Two coaxial knobs hang beside a microscope's stage. The lower one, which is yours, moves the specimen sideways by 36.1 mm a turn; users find it by feel while looking through the eyepieces. All distances are in mm below the upper knob's lower face.

- Shaft: hardened steel, 3.97 in diameter, plain, ends at 19. It is fitted from above, so the knob goes on last and must come off again. The shaft is held in height elsewhere.
- Upper knob: turns separately and must not be dragged. Its face is 14 across; its 28 mm grip begins 3 above that face.
- Bench: at 65.

Moving the stage takes up to 60 N mm. At the end of travel, someone may push on the rim with 15 N. Hands in gloves wet with ethanol will touch it daily. Plan for 1,000 a year.

I chose a 21 mm grip. The stage then needs 60 / 10.5 = 5.7 N at the rim, and 1 mm of finger movement shifts the specimen 36.1 / (π × 21) = 0.55 mm. It is also clearly smaller than the 28 mm knob above, so the hand can tell them apart.

The knob starts 0.7 mm below its neighbour, so neither drags the other. An 18 mm neck, 5.3 mm long, puts the two grips 9 mm apart. The grip itself is 14 mm long and ends 45 mm above the bench, which leaves room for fingers. Its lower edge is broken by 1 mm. The grip's upper edge is broken by 0.5 mm, since gloved fingers rub on it daily and a square one would catch them. The step to the neck is only (21 - 18) / 2 = 1.5 mm wide, so 1 mm of it stays flat.

A 4 mm bore slides over the shaft, and one M3 set screw holds it, so the knob comes off with a key. A forced knob gives 15 × 10.5 = 158 N mm. With friction of 0.15 on both sides of the shaft, the screw must press with 158 / (2 × 0.15 × 2) = 263 N, which an M3 can do. An 8 mm screw ends 0.5 mm under the surface.

It is turned from 6061-T6 bar and anodised against ethanol.

The part in CadQuery (millimetres):

```python
"""X knob, the lower of the two. z points up along the shaft's axis; the upper knob's lower face lies at z = -185."""

import cadquery as cq

# A turned body with a bore, the corners of both ends and the grip's upper edge broken
body = (
    cq.Workplane("XY", origin=(0, 0, -205))
    .circle(21 / 2)
    .extrude(14)
    .faces(">Z")
    .edges()
    .chamfer(0.5)
    .faces(">Z")
    .workplane()
    .circle(18 / 2)
    .extrude(5.3)
    .faces(">Z")
    .workplane()
    .hole(4)
    .faces("<Z or >Z")
    .edges()
    .chamfer(1)
)

# Radial screw hole, from the outside into the bore
screw_hole = cq.Workplane("XZ", origin=(0, 10.5, -196)).circle(3 / 2).extrude(9.5)

result = body.cut(screw_hole)
```
